Four drone batteries, 10 kg together, need a carrier under the main frame. They stand as a block 182 × 200 × 130 mm on 5 mm of foam. Leave at least 25 mm at each end for foam stops. Two 25 mm straps at y = ±50 go over the block and must anchor in your piece.

Datum: body centre, z up. The frame's underside is at z = −19.7. It offers 3.2 mm holes at y = ±145, x = −45, 0 and 45, and at (±103.1, ±111.5). The belly skin's inner face is at z = −68.4; rest on it.

Landing yokes below the skin bolt up through you with M4 at x = ±58, y = −94 and 76. Each pushes up with 1,100 N in a hard landing. Over each yoke a 7075-T6 bar, 181 × 20 × 3.04 mm, lies on your floor in the lower 3 mm of the foam, to lead the loads toward your side walls; the M4 screws go down through it. In a full-thrust climb without payload the batteries pull down with 290 N. Some rain gets in. Keep it light; 150 a year.

The piece hangs 290 N of battery from the frame and passes landing loads up to it. A folded sheet does both, with the bars to back its floor over the yokes, and at 150 a year laser cutting and bending need no tool. I use 5052-H32, 1.21 mm thick, which takes the tight 1.5 mm bends.

The blank is a cross. Two side walls 240 mm long and two end walls 150 mm wide fold up from the floor without meeting at the corners, then turn outward into flanges for the frame's rivets. The side walls stand 187 mm apart, which leaves 2.5 mm beside the block for the straps. The end walls, 256 mm apart, leave 28 mm for foam at each end.

Each strap passes through a 28 × 4 mm slot and back through a window above, so it loops round a bar of the wall. Four floor windows and four in the end walls save mass, and the floor stays whole where the yokes bolt on. At 1.21 mm it is too thin to take their 1,100 N alone, so the tray must not fly without the bars.

The part in build123d (millimetres):

```python
"""Battery tray."""

from build123d import *

SIDES = (-1, 1)
M4_CLEAR = 4.5
WALL = 1.6
BELLY = 70
PLATE_T = 1.21
BEND_R = 1.5
FLATS = 37  # between the frame's upper and lower plates, which are PLATE_T thick too
RIVET_R, RIVET_X, FRAME_HOLE = 145, 45, 3.2  # the frame's holes, three at each end, for rivets of 3
RING_TOP = FLATS / 2 + PLATE_T
TRAY_Z = WALL - BELLY
TRAY_X, TRAY_Y = 93.5, 128  # inner faces of the side walls and of the end walls; all four hang from the frame
SIDE_L, SIDE_FLANGE, END_W, END_FLANGE = 240, 111, 150, 156
SILL_H, SIDE_WINDOW = 26, (36, 14)  # each strap passes round the bar between a window and its slot
FLOOR_WINDOW, FLOOR_WINDOWS = (66, 60), [(s * 41, y) for s in SIDES for y in (-45, 27)]
END_WINDOW, END_PITCH, END_WINDOW_Z = (36, 24), 100, -44
SLOT, SLOT_Z = (28, 4), -53
WINDOW_R = 5
STRAP_Y = (-50, 50)
LEG_Y = (-94, 76)
YOKE_SCREW_X = 58
CORNER_RIVET = (Rot(0, 0, -60) * Pos(-RIVET_X, RIVET_R)).position  # the frame is a hexagon; this rivet, on its next side, takes the tray's side flange


def folded(points, thickness):
    """The section of a sheet whose middle line runs through points, with a bend at each corner."""
    with BuildSketch() as section:
        with BuildLine():
            FilletPolyline(*points, radius=BEND_R + thickness / 2)
        trace(line_width=thickness)
    return section.sketch


t, floor, top = PLATE_T, TRAY_Z + PLATE_T / 2, -RING_TOP - PLATE_T / 2

def pan(wall, flange):
    return folded([(-flange, top), (-wall - t / 2, top), (-wall - t / 2, floor), (wall + t / 2, floor), (wall + t / 2, top), (flange, top)], t)

sides, ends = Plane.XZ * pan(TRAY_X, SIDE_FLANGE), Plane.YZ * pan(TRAY_Y, END_FLANGE)
with BuildPart() as tray:
    extrude(sides, SIDE_L / 2, both=True)
    extrude(ends, END_W / 2, both=True)
    fillet([e for e in tray.edges().filter_by(Axis.Z) if abs(abs(e.center().X) - END_W / 2) + abs(abs(e.center().Y) - SIDE_L / 2) < 0.1], WINDOW_R)
    with BuildSketch(Plane.XY.offset(TRAY_Z)):
        with Locations(*FLOOR_WINDOWS):
            RectangleRounded(*FLOOR_WINDOW, WINDOW_R)
        with Locations(*[(s * YOKE_SCREW_X, v) for s in SIDES for v in LEG_Y]):
            Circle(M4_CLEAR / 2)
        with GridLocations(RIVET_X, 2 * RIVET_R, 3, 2):
            Circle(FRAME_HOLE / 2)
        with GridLocations(2 * CORNER_RIVET.X, 2 * CORNER_RIVET.Y, 2, 2):
            Circle(FRAME_HOLE / 2)
    extrude(amount=-TRAY_Z, mode=Mode.SUBTRACT)
    with BuildSketch(Plane.XZ), Locations((0, END_WINDOW_Z)), GridLocations(END_PITCH, 0, 2, 1):
        RectangleRounded(*END_WINDOW, WINDOW_R)
    extrude(amount=END_FLANGE, both=True, mode=Mode.SUBTRACT)
    with BuildSketch(Plane.YZ), Locations(*[(v, 0) for v in STRAP_Y]):
        with Locations((0, SLOT_Z)):
            RectangleRounded(*SLOT, 1)
        with Locations((0, TRAY_Z + SILL_H + SIDE_WINDOW[1] / 2)):
            RectangleRounded(*SIDE_WINDOW, WINDOW_R)
    extrude(amount=2 * TRAY_X, both=True, mode=Mode.SUBTRACT)

result = tray.part
```
